We need the piece that joins a drive wheel's gearmotor to the bearing block of its axle. Take the axle's axis as datum.

- Motor: 36 mm diameter, 0.42 kg, 110 mm long, hanging free behind. Its face has a 22 mm pilot, 2.5 high, and four M3 threads, 7 deep, on a 28 mm circle at 45°.
- Shaft: 20 mm long from the motor's face. It enters a close sliding socket in the axle, whose bottom lies 19 mm inside the block's face; a set screw meets it 10 mm inside.
- Block: face 56 wide, reaching 26 below the axis, with four M4 threads, 10 deep, at ±21 across and ±19 up. A round chamber of 36 mm opens in the middle.
- Peak torque is 6 N m, either way.

The robot works in damp greenhouses. Ten a year.

The plate has to hold the motor in line with the axle, take 6 N m and leave the shaft at the right depth. I make it from 3 mm aluminium 5052, laser cut, as it is flat.

At 3 mm the pilot stays inside the plate, and the shaft ends 17 mm inside the block, 2 mm short of the socket's bottom. The pilot hole is 22.2 mm. It centres the motor on the plate to 0.1 mm, but the 4.5 mm holes for the M4 screws let the plate shift 0.25 mm on the block. So it is the socket that centres the shaft: the M4 screws are tightened only once the shaft is in it and the axle turns freely.

The M3 screws go in from the block's side, before the motor is offered up. Their heads reach a radius of 16.9 mm, inside the chamber's 18. Each carries 6 / (4 × 0.014) = 107 N, or 12 MPa on the hole's wall.

Only 1.2 mm of metal is left between those holes and the pilot hole, so they are drilled in a jig after the laser. The outline is 56 × 52 mm with 5 mm corners, flush with the block's sides and lower edge.

The model, in CadQuery:

```python
"""Wheel motor plate."""

import cadquery as cq

CLEAR = {1.6: 1.8, 2: 2.4, 3: 3.4, 4: 4.5, 5: 5.5, 6: 6.6}
STOUT = 3
DRIVE_PILOT = 22
DRIVE_PCD = 28
BLOCK_W = 56
BLOCK_BELOW = 26
BLOCK_FACE_SCREWS = (42, 38)


def make_wheel_motor_plate():
    """Joins a wheel motor to its block."""
    return (
        cq.Workplane("XY")
        .rect(BLOCK_W, 2 * BLOCK_BELOW)
        .extrude(STOUT)
        .edges("|Z")
        .fillet(5)
        .cut(cq.Workplane("XY").circle(DRIVE_PILOT / 2 + 0.1).extrude(STOUT))
        .cut(cq.Workplane("XY").rarray(*BLOCK_FACE_SCREWS, 2, 2).circle(CLEAR[4] / 2).extrude(STOUT))
        .cut(cq.Workplane("XY").polarArray(DRIVE_PCD / 2, 45, 360, 4).circle(CLEAR[3] / 2).extrude(STOUT))
    )


result = make_wheel_motor_plate()
```
